On the outside of each ankle of a toy robot, a moulding core leaves a round hole in the middle of a flat 24 mm in diameter. The hole is 5.5 mm wide at its mouth, narrows to 5.1 mm, and is 14.3 mm deep. A cover has to close it for good and look like a joint's cap. It takes no load apart from children's fingers, and 200,000 are needed a year.

A plug with a decorative head does the job. I make it of ABS, injection moulded, so that cement bonds it to an ABS leg.

The head is 23.4 mm across, which leaves 0.3 mm of the flat visible all round and hides small errors of centring. It is 2 mm thick with eased edges that give fingernails little hold. Concentric grooves, down to 1 mm of wall, draw the joint's cap.

The peg is 5.44 mm at its root and tapers a little over its 4 mm, as the hole does, so it centres the disc with a few hundredths of play for cement. It is hollow with a wall of about 1.1 mm, because a solid peg would leave a sink mark in the visible face. Everything is round and draws along one axis, with the parting on the hidden back.

The model, in build123d:

```python
"""Ankle disc."""

from collections import namedtuple
from build123d import *

SMOOTH = 99  # as an ease: the blend takes the whole of both sides
Screw = namedtuple("Screw", "d length head head_high pilot spigot boss well")
BIG = Screw(2.6, 8, 4.9, 2.1, 2.15, 4.2, 5.2, 5.3)


def spans(corners, eases):
    """Splits a run of corners into straights and blends. A span lists its poles as (corner, part of the way to the next)."""
    cuts = []
    for length, a, b in zip(corners, eases, eases[1:]):
        start, end = min(a / length, 0.4), min(b / length, 0.4)
        if SMOOTH in (a, b):
            start, end = (0.5, 0.5) if a == b else (1 - end, end) if a == SMOOTH else (start, 1 - start)
        cuts.append((start, 1 - end))
    found = []
    for k, (start, end) in enumerate(cuts):
        following = (k + 1) % len(cuts)
        if SMOOTH not in eases[k:k + 2]:
            found.append([(k, start), (k, end)])
        if eases[k + 1]:
            found.append([(k, end), (k, 1), (following, cuts[following][0])])
    return found


def poles(points, eases, closed):
    """The poles of each span of a polygon with eased corners."""
    points, eases = (points + points[:1], [*eases, eases[0]]) if closed else (points, [0, *eases, 0])
    lengths = [(b - a).length for a, b in zip(points, points[1:])]
    return [[points[k] + (points[k + 1] - points[k]) * t for k, t in span] for span in spans(lengths, eases)]


def curve(points):
    return Edge.make_line(*points) if len(points) == 2 else Edge.make_bezier(*points)


def turned(plane, at, profile, side=1):
    """A profile of corners (radius, height) or (radius, height, ease), revolved about the plane's normal through at."""
    points = [plane.from_local_coords((at[0], at[1] + p[0], side * p[1])) for p in profile]
    section = Face(Wire([curve(span) for span in poles(points, [(*p, 0)[2] for p in profile], True)]))
    return Solid.revolve(section, 360, Axis(plane.from_local_coords((*at, 0)), plane.z_dir))


r, peg = 11.7, BIG.well / 2 + 0.07
with BuildPart() as disc:
    add(turned(Plane.XY, (0, 0), [(0, -0.2), (peg - 1.1, -0.2), (peg - 1.05, -4), (peg - 0.3, -4), (peg - 0.06, -3.6), (peg, 0), (r, 0), (r - 0.4, 2, 0.5),
                                  (8.2, 2, 0.3), (7.4, 1),
                                  (5.8, 1), (5.2, 2.1, 0.3), (3.6, 2.1, 0.3), (3.1, 1.3), (2.6, 1.3), (2, 2, 0.5), (0, 2)]))

result = disc.part
```
